Body for a motor-driven oil pump, 5,000 a year. Datum: shaft axis at the cover joint; z to motor, x to relief valve, y to outlet, in mm.

- Steel rotors: outer Ø63.88x24.95, centred x=3; play 0.12 round, 0.05 endwise.
- Rotor windows: 10 wide, centreline radius 22.5 about x=1.5, 41–151°; inlet mirrored.
- Shaft: Ø20; floating 6202 bearing at z=62–73, 800 N.
- Seals: two 42x7, 1 mm plate between, circlip at z=90; renewed from motor end, kept at inlet pressure.
- Bracket: face z=75, bore 52 H7, 20 deep; M8 bolts from cover side at (32,32), (-32,-32).
- Cover: 94 circle about x=3; M6 at 75°, 195°, 315°; Ø6 dowels at 165°, 345°; Ø74 O-ring.
- Pipes: G1, faces y=±66, z=46.
- Valve: face x=64, 54x40 about z=46; M6 at y=±20.5, z=46±13.5; feed Ø12 at y=14, return Ø15 at y=-7.
- Oil: 30 l/min, 0–70 °C, 0.5 m suction lift, 20 bar peak.

The rotors' 0.05 mm end play settles the material. Aluminium would open it by 25 × 12e-6 × 50 = 0.015 mm between 20 and 70 °C, while iron grows with the steel rotors. Sand casting also lets the oil ways be cored.

Behind each port is a 26 mm passage, where suction oil moves at 500,000 / 531 = 0.9 m/s. The ducts to the rotors taper both ways from the port axis, so a two-part core box opens. Their windows are milled 9 mm deep, so casting scatter cannot shift the lands between suction and delivery.

The bores step down from 42 to 35, 29 and 21 mm, so spigot, seal bore and bearing seat are turned in one chucking and run true. The bearing has 0.5 mm behind it to float. A slanted 3 mm drilling returns leakage to the inlet.

The spigot is 19 mm long, so the head seats before it bottoms. The 114 mm barrel is centred on the pocket, leaving a 25 mm rim for O-ring, screws and dowels.

The model, in build123d:

```python
"""Housing."""

import math
from build123d import *

UP = (Align.CENTER, Align.CENTER, Align.MIN)
DOWN = (Align.CENTER, Align.CENTER, Align.MAX)
DRAFT, DRILL_POINT, EDGE, BREAK = 1.5, 140, 0.5, 0.25  # an edge on a face that seals is only broken
M6 = 6
M6_CORE = 5
RUN_OUT = 2  # drilled beyond an M6 thread
OFFSET = 3
POCKET_D, POCKET_H = 64, 25
KIDNEY_R, KIDNEY_W, KIDNEY_FROM, KIDNEY_TO, KIDNEY_DEPTH = 22.5, 10, 41, 151, 9
BARREL_D, BARREL_H, SHOULDER_RUN, SHOULDER_RISE = 114, 25, 30, 6
HEAD_BACK, HEAD_FRONT, HEAD_W, HEAD_CROWN, CROWN_R, HEAD_H = -39, 41, 80, 1, 100, 75
CORNER_R, HEAD_BLEND, BOSS_BLEND, PAD_R = 4, 6, 4, 3
SPIGOT_D, SPIGOT_TOP, SPIGOT_EDGE, SPIGOT_ROOT = 52, 94, 1, 0.4
BOSS_D, PORT_Y, PORT_Z = 53, 66, 46
PORT_D = 33.25
PORT_DEPTH = 25
PORT_CORE = 30.75
PORT_CORE_DEPTH = 29
CHAMBER_D, CHAMBER_Y = 26, 22  # cored behind each port
DUCT_W, DUCT_TO, DUCT_TOP, DUCT_FOOT, DUCT_TAPER = 13, 140, 55, 19, 8.5  # cored on to the kidney, where the oil stays under 1.2 m/s
PAD_X, PAD_Z, PAD_L, PAD_W, PAD_ROOT = 64, 46, 54, 40, 30
FEED_D, FEED_Y, RETURN_D, RETURN_Y, OIL_DEPTH = 12, 14, 15, -7, 48  # drillings to the valve and back
CLIP_Z, CLIP_GROOVE_D, CLIP_GROOVE_W = 90, 44.5, 1.85  # DIN 472, with a shorter edge beyond it: the circlip only backs the seals
SEAL_D, SEAL_W, SEAL_PLAY, SEAL_PLATE_T = 42, 7, 0.3, 1
SEAL_FLOOR = CLIP_Z - 2 * (SEAL_W + SEAL_PLAY) - SEAL_PLATE_T
LEAD_IN, DRAIN_D, DRAIN_L, DRAIN_SLANT = 1.4, 3, 22, 35  # leak oil passes the front bearing and the inner lip on its way to the inlet
SHAFT_HOLE, RELIEF_D, RELIEF_H = 21, 29, 1  # the relief clears a bearing's inner ring
MOUNT_D, MOUNT_XY = 9, 32  # two M8 bolts go through the pump into its bracket
MOUNTS = [(MOUNT_XY, MOUNT_XY), (-MOUNT_XY, -MOUNT_XY)]
FRONT_BEARING = (15, 35, 11)
FRONT_FLOOR = 61.5
BOLT_CIRCLE = 94
COVER_THREAD = 14
PAD_THREAD = 11
DOWEL_D = 6
DOWEL_IN = 10
DOWEL_GRIP = 0.005
DOWEL_ANGLE = 165
SCREW_L = 41
SCREW_W = 27


def polar(radius, angles, x=0):
    return [(x + radius * math.cos(math.radians(a)), radius * math.sin(math.radians(a))) for a in angles]


COVER_SCREWS = polar(BOLT_CIRCLE / 2, (75, 195, 315), OFFSET)
DOWELS = polar(BOLT_CIRCLE / 2, (DOWEL_ANGLE, DOWEL_ANGLE + 180), OFFSET)
PAD_SCREWS = [(u * SCREW_L / 2, v * SCREW_W / 2) for u, v in ((1, 1), (-1, 1), (-1, -1), (1, -1))]
OIL_HOLES = [((FEED_Y, 0), FEED_D), ((RETURN_Y, 0), RETURN_D)]
DRAIN = Plane(Pos(0, -(FRONT_BEARING[1] + LEAD_IN) / 2, SEAL_FLOOR - LEAD_IN / 2) * Rot(-DRAIN_SLANT, 0, 0))
PAD = Plane((PAD_X, 0, PAD_Z), x_dir=(0, 1, 0), z_dir=(1, 0, 0))
INLET, OUTLET = (Plane((0, side * PORT_Y, PORT_Z), x_dir=(1, 0, 0), z_dir=(0, side, 0)) for side in (-1, 1))


def lean(height):
    """What a cast wall draws in over this height."""
    return height * math.tan(math.radians(DRAFT))


def turned(points, rounds=()):
    """A half section of (radius, z) revolved about z; rounds are (corner's number, radius)."""
    with BuildPart() as solid:
        with BuildSketch(Plane.XZ) as section:
            Polygon(*points, align=None)
            for corner, radius in rounds:
                fillet(section.vertices().sort_by_distance(points[corner])[0], radius)
        revolve(axis=Axis.Z)
    return solid.part


def drill(d, depth, thread=0, thread_depth=0):
    """A blind hole with the drill's point, and its thread."""
    point = d / 2 / math.tan(math.radians(DRILL_POINT / 2))
    add(turned([(0, 0), (0, -depth - point), (d / 2, -depth), (d / 2, 0)]), mode=Mode.SUBTRACT)
    if thread:
        bore(thread, thread_depth)


def lead_in(d, flare, depth):
    Cone(d / 2, d / 2 + flare, depth, align=DOWN, mode=Mode.SUBTRACT)


def bore(d, depth, edge=0):
    Cylinder(d / 2, depth, align=DOWN, mode=Mode.SUBTRACT)
    if edge:
        lead_in(d, edge, edge)


def kidneys(width=KIDNEY_W, end=KIDNEY_TO):
    """Inlet and outlet; the lands between them are as wide as the chamber that crosses them."""
    with BuildSketch() as ports:
        with BuildLine(mode=Mode.PRIVATE):
            middle = CenterArc((OFFSET / 2, 0), KIDNEY_R, KIDNEY_FROM, end - KIDNEY_FROM)
        SlotArc(middle, width)
        mirror(about=Plane.XZ)
    return ports.sketch


def housing_form(stock=0):
    """Barrel, head, port bosses and valve pad with their blends; the mould parts at x = 0."""
    r, w = BARREL_D / 2, HEAD_W / 2
    with BuildPart() as form:
        with Locations((OFFSET, 0)):
            add(turned([(0, -stock), (r, -stock), (r, BARREL_H), (r - SHOULDER_RUN, BARREL_H + SHOULDER_RISE), (0, BARREL_H + SHOULDER_RISE)], [(2, CORNER_R)]))
        with BuildSketch(Plane.XY.offset(BARREL_H / 2)) as head:
            Polygon((HEAD_FRONT, -w), (HEAD_FRONT, w), (0, w + HEAD_CROWN), (HEAD_BACK, w), (HEAD_BACK, -w), (0, -w - HEAD_CROWN), align=None)
            fillet(head.vertices().filter_by(lambda v: abs(v.X) > 1), CORNER_R)
            fillet(head.vertices().filter_by(lambda v: abs(v.X) < 1), CROWN_R)
        extrude(amount=HEAD_H)
        fillet(form.edges(Select.NEW), HEAD_BLEND)
        with Locations((0, 0, PORT_Z)):
            Cylinder(BOSS_D / 2, 2 * (PORT_Y + stock), rotation=(90, 0, 90))
        fillet(form.edges(Select.NEW), BOSS_BLEND)
        reach = PAD_X - PAD_ROOT
        with BuildSketch(PAD.offset(-reach)):
            RectangleRounded(PAD_L + 2 * lean(reach), PAD_W + 2 * lean(reach), PAD_R)
        extrude(amount=reach + stock, taper=DRAFT)
        fillet(form.edges(Select.NEW), PAD_R)
    return form.part


def oil_ways():
    """The cored passages from each port to its kidney, drafted both ways from the ports' axis, where the core box parts."""
    with BuildPart() as ways:
        with BuildSketch(Plane.XY.offset(PORT_Z)) as widest:
            add(kidneys(DUCT_W, DUCT_TO))
        for end in (DUCT_TOP, DUCT_FOOT):
            extrude(widest.sketch, end - PORT_Z, taper=DUCT_TAPER)
        fillet(ways.edges().group_by(Axis.Z)[-1], PAD_R)
        reach = PORT_Y - CHAMBER_Y
        chamber = turned([(0, 0), (0, -reach), (CHAMBER_D / 2, -reach), (CHAMBER_D / 2, 0)], [(2, PAD_R)])
        with Locations(INLET, OUTLET):
            add(chamber)
    return ways.part


def from_below(places, z=0):
    return Locations(*[Pos(x, y, z) * Rot(180, 0, 0) for x, y in places])


with BuildPart() as housing:
    add(housing_form())
    split(bisect_by=Plane.XY.offset(HEAD_H), keep=Keep.BOTTOM)
    with Locations((0, 0, HEAD_H)):
        Cylinder(SPIGOT_D / 2, SPIGOT_TOP - HEAD_H, align=UP)
    fillet(housing.edges().sort_by_distance((0, 0, HEAD_H))[0], SPIGOT_ROOT)
    with Locations((0, 0, SPIGOT_TOP)):
        bore(SEAL_D, SPIGOT_TOP - SEAL_FLOOR)
        bore(FRONT_BEARING[1], SPIGOT_TOP - FRONT_FLOOR)
        bore(RELIEF_D, SPIGOT_TOP - FRONT_FLOOR + RELIEF_H)
        bore(SHAFT_HOLE, SPIGOT_TOP)
    chamfer(housing.edges().group_by(Axis.Z)[-1].sort_by(SortBy.RADIUS)[-1], SPIGOT_EDGE)
    for z, d, flare in ((SPIGOT_TOP, SEAL_D, EDGE), (CLIP_Z, SEAL_D, EDGE), (SEAL_FLOOR, FRONT_BEARING[1], LEAD_IN)):
        with Locations((0, 0, z)):
            lead_in(d, flare, LEAD_IN)
    with Locations((0, 0, CLIP_Z + CLIP_GROOVE_W)):
        bore(CLIP_GROOVE_D, CLIP_GROOVE_W)
    add(oil_ways(), mode=Mode.SUBTRACT)
    with BuildSketch():
        add(kidneys())
    extrude(amount=POCKET_H + KIDNEY_DEPTH, mode=Mode.SUBTRACT)
    with from_below([(OFFSET, 0)]):
        bore(POCKET_D, POCKET_H, BREAK)
    with from_below(COVER_SCREWS):
        drill(M6_CORE, COVER_THREAD + RUN_OUT, M6, COVER_THREAD)
    with from_below(DOWELS):
        drill(DOWEL_D - 0.2, DOWEL_IN + 1, DOWEL_D - DOWEL_GRIP, DOWEL_IN)
    with Locations(*MOUNTS):
        Hole(MOUNT_D / 2)
    with Locations(INLET, OUTLET):
        bore(PORT_CORE, PORT_CORE_DEPTH)
        bore(PORT_D, PORT_DEPTH, BREAK)
    with Locations(DRAIN):
        Cylinder(DRAIN_D / 2, 2 * DRAIN_L, mode=Mode.SUBTRACT)
    for at, d in OIL_HOLES:
        with Locations(PAD), Locations(at):
            drill(d, OIL_DEPTH)
    with Locations(PAD), Locations(*PAD_SCREWS):
        drill(M6_CORE, PAD_THREAD + RUN_OUT, M6, PAD_THREAD)

result = housing.part
```
